- Marks the brand on both broad sides of a micro servo, hides a moulding scar just above the lower seam, halfway along one side, and shows the seller whether a returned servo has been opened.
- Sits on a smooth ABS case, with its middle 10 mm above the base. Heights from the base: seams at 5.2 and 15.7 mm, top of the side at 22.4 mm.
- The flat part of the side is about 21.4 mm long between rounded edges.
- The case is 12.5 mm wide and must still pass through a 13 mm panel opening with a label on each side.
- It gets handled, and rubs against the panel when fitted.
- Two per servo, 2,000,000 a year.

To show that a case has been opened, the label has to cross both seams. They are 10.5 mm apart, and it is 18 mm high. With its middle at 10 mm it reaches from 1 to 19 mm above the base, which gives laps of 4.2 mm below the lower seam and 3.3 mm above the upper one. A label 12.2 mm high would cross both seams too, but with only 0.4 mm above the upper one. The glue there, 0.4 x 20.4 = 8 mm² at about 0.5 N/mm², would let go at some 4 N, while plain film, with about 0.05 mm of PET under its print, takes over 100 N to tear, so it would peel off whole and could be pressed back. Longer laps alone don't cure that: the upper one, 3.3 x 20.4 = 67 mm², still lets go at some 34 N. So the label is cut from tamper-evident PET film, which leaves a pattern when lifted, and the laps give that pattern room to be seen. It can't be lifted to straighten it, so it has to be set right the first time. Whether that pattern shows on this ABS is to be tested. Its length of 20.4 mm keeps it about 0.5 mm inside the flat at each end, since film bent round the edges would lift.

The opening leaves only 0.25 mm a side. Self-adhesive PET film, 0.1 mm thick with its glue, uses less than half of that and resists rubbing better than paper.

It is kiss-cut from the reel on a steel-rule die, so it peels off ready to stick. The corners are rounded to 1 mm, because sharp ones catch and peel as the servo slides into its panel.

The model, in build123d:

```python
"""Label, lying flat on its glued face, with its length along x. Origin: middle of that face, not the case's base."""

from build123d import *

LABEL_L = 20.4
LABEL_H = 18.0  # laps the lower seam by 4.2 and the upper one by 3.3
LABEL_T = 0.1
LABEL_R = 1.0

with BuildPart() as label:
    with BuildSketch():
        RectangleRounded(LABEL_L, LABEL_H, LABEL_R)
    extrude(amount=LABEL_T)

result = label.part
```
